- Centre section of a micro servo's case, with motor and position sensor in its lower part and gears above. Datum: centre of the lower seam, z up, x toward the cable.
- Cover joins at z = 0, top case at z = 10.8. Both are 23.2 × 12.4 outside, with locating steps 0.55 in from the outside, 0.65 and 0.75 deep.
- Motor: x = -5.5, front at z = 10.4, 10 across, 8 over flats facing x, 12 long; front boss 3.5 × 0.8.
- Gear pin: 1.2 across, x = -0.1, lower end z = 9.3, 13 N sideways. Lowest gear starts at z = 11.7.
- Bush: 4 × 2, x = 5.6, top z = 11.5, 25 N sideways, also pushed down; a 1.48 stem runs through it into the sensor.
- Sensor: 8.4 × 9 × 3.6, x = 5.6, top z = 8.8; two clips, 2 wide, hook at z = 11.55, outer faces at y = ±4.1.
- Four 1.2 screws pass at (±10.1, ±4.7).
- A 1.05 wire leaves above the seam at y = 2.2, gripped.
- A flat lead, three 1.15 cores side by side, leaves just below the seam at y = 0, through a collar 5.8 wide on the cover; this part's underside presses on it.
- Axes within 0.05; 200,000 a year; silicone grease.

Three axes have to sit within 0.05 mm of their places, so one piece carries them all and the pins of one mould set them. At 200,000 a year that means injection moulding, in polycarbonate, which is stiff, tough and safe with silicone grease.

A 1.1 mm deck separates the two rooms. Motor, pin and bush all locate in it. The motor's boss sits in a 3.52 mm hole, and a partition and two ribs hold its flats with 0.05 mm of play each side, so they take the torque. The pin stands in a blind seat 2.35 mm deep. Its boss is 2.6 mm across, which keeps it 0.05 mm behind the partition's face; at 2.8 mm it would stand 0.05 mm proud and take up the motor's play on that side. The bush rests on a 0.7 mm ledge, which takes the downward push, and six crush ribs grip it, so the bore needs no tight tolerance.

Two windows take the sensor's clips, and four ramped ribs stop its body from turning. A spigot above and a lip below fit the neighbours' steps. The wire's notch is 0.9 mm high, so it squeezes the insulation by 0.15 mm. The outer walls and the room under the deck have draft, and the tool needs no slides.

The part in CadQuery (millimetres):

```python
"""Middle case. Origin in the middle of the lower seam."""

import math
import cadquery as cq

LENGTH, WIDTH = 23.2, 12.4
COVER_H = 5.7
MIDDLE_H = 10.8
CORNER_R = 0.6
EDGE_R = 0.5
DRAFT = 0.6
SHUT_OFF = 3
WALL, INSIDE_R = 1.05, 0.3
SKIRT, LIP_H, LAP_PLAY, LAP_GAP, LEAD_IN = 0.55, 0.6, 0.04, 0.05, 0.3  # stepped lips at both seams
DECK_T, SPIGOT_H = 1.1, 0.7  # the gear deck rises into the top case
LOW_SEAM = COVER_H
HIGH_SEAM = LOW_SEAM + MIDDLE_H
DECK_TOP = HIGH_SEAM + SPIGOT_H
DECK_UNDER = DECK_TOP - DECK_T
SCREW_X, SCREW_Y = 10.1, 4.7
SCREW_HOLE_D = 1.4
POST, TOP_POST = 1.5, 1.3  # from a screw to the inner face of its corner post
SCREWS = [(i * SCREW_X, j * SCREW_Y) for i in (1, -1) for j in (1, -1)]
COLLAR_W = 5.8
WHITE_D = 1.05
PINCH = 0.15  # the case screws squeeze the wires' insulation by this much in their notches
WHITE_Y, WHITE_NOTCH_W, WHITE_NOTCH_H = 2.2, 1.1, WHITE_D - PINCH  # the white wire is pinched on the collar's rim, beside the flat lead
STAGES = [(8, 28, 0.6), (8, 30, 0.6), (9, 29, 1.1), (8, 30, 2.2)]
MODULE = 0.3
CENTRES = [MODULE * (pinion + wheel) / 2 for pinion, wheel, _ in STAGES]
OUTPUT_X = LENGTH / 2 - 6
PIN_X = OUTPUT_X - CENTRES[3]
MOTOR_X = PIN_X - CENTRES[0]
THRUST_D, THRUST_H = 2.6, 0.15  # pad under the first gear
PIN_D = 1.2
PIN_Z = 15
PIN_BOSS_D = 2.6  # stays behind the partition's face, clear of the motor's flat
SLIP = 0.02
MOUTH = 0.2
SEAT_RIBS, SEAT_RIB_R, SEAT_CRUSH = 6, 0.3, 0.1  # crush ribs grip the bush
BUSH_D = 4
BUSH_L = 2
BUSH_LEDGE_T = 0.7
BUSH_LEDGE_W = 0.6
BUSH_BOSS_D = 6
BUSH_Z = DECK_TOP - BUSH_L
POT_Z = BUSH_Z - BUSH_LEDGE_T
MOTOR_FLATS = 8
MOTOR_BOSS_D = 3.5
MOTOR_PLAY, MOTOR_RIB_H, MOTOR_RIB_W, MOTOR_RIB_Y = 0.05, 5, 1.2, 1.8
POT_W = 9
POT_H = 3.6
POT_RIB_X, POT_RIB_W, POT_RIB_H, POT_CRUSH = 1.7, 0.6, 4.6, 0.04  # four crush ribs in the middle case keep the body from turning
CLIP_W = 2
CLIP_T = 0.5
CLIP_Y = 4.1


def lean(height, angle=DRAFT):
    """How far a drafted wall leans over this height."""
    return height * math.tan(math.radians(angle))


def cut_corners(length, width, post):
    """A rectangle whose corners are cut at 45 degrees, this far from the case screws."""
    corner = length / 2 - SCREW_X + width / 2 - SCREW_Y + post * math.sqrt(2)
    return cq.Sketch().rect(length, width).vertices().chamfer(corner).reset()


def inside_outline(inset, post):
    """The case's outline, set in, with its corners taken by the four screw posts."""
    return cut_corners(LENGTH - 2 * inset, WIDTH - 2 * inset, post)


def drafted(outline, level, height, angle=DRAFT):
    """The outline at this level, extruded up (or down, if height is negative) with its sides leaning in."""
    return cq.Workplane("XY", origin=(0, 0, level)).placeSketch(outline).extrude(height, taper=angle)


def room(outline, level, height, angle=DRAFT):
    """A drafted hollow with rounded inside corners."""
    mouth = "<Z" if height > 0 else ">Z"
    return drafted(outline, level, height, angle).edges(f"not({mouth})").fillet(INSIDE_R)


def crush_ribs(diameter, length):
    """Ribs that stand on z = 0 in a seat of this size, ramped toward its mouth."""
    rib = (
        cq.Workplane("XZ")
        .polyline([
            (0, 0),
            (SEAT_RIB_R, 0),
            (SEAT_RIB_R, length - 2 * LEAD_IN),
            (SEAT_RIB_R - SEAT_CRUSH, length - LEAD_IN),
            (0, length - LEAD_IN),
        ])
        .close()
        .revolve()
        .val()
    )
    return (
        cq.Workplane("XY")
        .polarArray((diameter - SEAT_CRUSH) / 2 + SEAT_RIB_R, 180 / SEAT_RIBS, 360, SEAT_RIBS)
        .eachpoint(lambda loc: rib.moved(loc), True)
    )


def notch_outline(width, depth):
    """A round-cornered cable notch, open at y = 0."""
    mouth = width / 2 + lean(depth, SHUT_OFF)
    return (
        cq.Sketch()
        .polygon([(-mouth, 0), (mouth, 0), (width / 2, depth), (-width / 2, depth), (-mouth, 0)])
        .vertices(">Y")
        .fillet(EDGE_R)
        .reset()
    )


def case_outline(corner_r):
    return cq.Sketch().rect(LENGTH, WIDTH).vertices().fillet(corner_r).reset()


under, top = DECK_UNDER - LOW_SEAM, DECK_TOP - LOW_SEAM
case = drafted(case_outline(CORNER_R), 0, MIDDLE_H)

# Spigot for the top case, lip for the cover, and the room under the deck
case = (
    case.union(drafted(inside_outline(SKIRT + LAP_PLAY, TOP_POST + LAP_PLAY), MIDDLE_H, SPIGOT_H))
    .edges(">Z")
    .chamfer(LEAD_IN)
    .union(drafted(inside_outline(SKIRT + LAP_PLAY, POST + LAP_PLAY), 0, -LIP_H, SHUT_OFF))
    .cut(room(inside_outline(WALL - lean(LIP_H), POST - lean(under + LIP_H)), -LIP_H, under + LIP_H))
)

# The motor's flats lie between a partition and two ribs
flat = MOTOR_FLATS / 2 + MOTOR_PLAY
ribs = (
    cq.Sketch()
    .push([(MOTOR_X + flat + MOTOR_RIB_W / 2, 0)])
    .rect(MOTOR_RIB_W, WIDTH - 1.5 * WALL)
    .reset()
    .push([(MOTOR_X - flat - MOTOR_RIB_W / 2, y) for y in (MOTOR_RIB_Y, -MOTOR_RIB_Y)])
    .rect(MOTOR_RIB_W, MOTOR_RIB_W)
    .reset()
)
case = case.union(drafted(ribs, under, -MOTOR_RIB_H))

# Gear pin: boss, thrust pad and blind seat
boss_h = DECK_UNDER - PIN_Z + WALL
pin_boss = cq.Solid.makeCone(
    PIN_BOSS_D / 2 - lean(boss_h), PIN_BOSS_D / 2, boss_h, cq.Vector(PIN_X, 0, under - boss_h)
)
thrust_pad = cq.Solid.makeCone(THRUST_D / 2 + THRUST_H, THRUST_D / 2, THRUST_H, cq.Vector(PIN_X, 0, top))
case = (
    case.union(cq.Workplane(obj=pin_boss))
    .union(cq.Workplane(obj=thrust_pad))
    .copyWorkplane(cq.Workplane("XY", origin=(0, 0, top + THRUST_H)))
    .pushPoints([(PIN_X, 0)])
    .cskHole(PIN_D, PIN_D + 2 * MOUTH, 60, DECK_TOP + THRUST_H - PIN_Z)
)

# The bush stands on a ledge, in a boss against which the potentiometer seats
pot = POT_Z - LOW_SEAM
bush_boss = cq.Solid.makeCone(
    BUSH_BOSS_D / 2 - lean(under - pot), BUSH_BOSS_D / 2, under - pot, cq.Vector(OUTPUT_X, 0, pot)
)
case = (
    case.union(cq.Workplane(obj=bush_boss))
    .copyWorkplane(cq.Workplane("XY", origin=(0, 0, top)))
    .pushPoints([(OUTPUT_X, 0)])
    .cskHole(BUSH_D + SLIP, BUSH_D + 2 * MOUTH, 60, BUSH_L)
    .pushPoints([(OUTPUT_X, 0)])
    .hole(BUSH_D - 2 * BUSH_LEDGE_W, top - pot)
    .union(crush_ribs(BUSH_D, BUSH_L).translate((OUTPUT_X, 0, top - BUSH_L)))
)

# Seat of the motor's boss, windows for the potentiometer's clips
case = (
    case.copyWorkplane(cq.Workplane("XY", origin=(0, 0, top)))
    .pushPoints([(MOTOR_X, 0)])
    .circle((MOTOR_BOSS_D + SLIP) / 2)
    .pushPoints([(OUTPUT_X, CLIP_Y - CLIP_T), (OUTPUT_X, CLIP_T - CLIP_Y)])
    .rect(CLIP_W + 2 * LAP_GAP, 2 * (CLIP_T + LAP_GAP))
    .cutBlind(-DECK_T)
)

# Crush ribs on the potentiometer's flanks, ramped at their lower ends
nose, root = POT_W / 2 - POT_CRUSH, WIDTH / 2 - WALL
for side in (1, -1):
    rib = (
        cq.Workplane("YZ", origin=(OUTPUT_X + side * POT_RIB_X, 0, 0))
        .polyline([
            (nose - lean(under - pot), under),
            (nose + lean(POT_H), pot - POT_H),
            (root, pot - POT_RIB_H),
            (root, under),
        ])
        .close()
        .extrude(POT_RIB_W / 2, both=True)
    )
    case = case.union(rib).union(rib.mirror("XZ"))

for x, y in SCREWS:
    screw_hole = cq.Solid.makeCone(
        SCREW_HOLE_D / 2 + lean(MIDDLE_H), SCREW_HOLE_D / 2, MIDDLE_H, cq.Vector(x, y, 0)
    )
    case = case.cut(cq.Workplane(obj=screw_hole))

# The lip stops short of the flat lead; a notch beside it takes the white wire
case = case.cut(
    cq.Workplane("XY", origin=(LENGTH / 2, 0, -LIP_H))
    .box(3 * WALL, COLLAR_W + WALL, LIP_H, centered=(True, True, False))
).cut(
    cq.Workplane("YZ", origin=(LENGTH / 2, WHITE_Y, 0))
    .placeSketch(notch_outline(WHITE_NOTCH_W, WHITE_NOTCH_H))
    .extrude(1.5 * WALL, both=True)
)

result = case
```
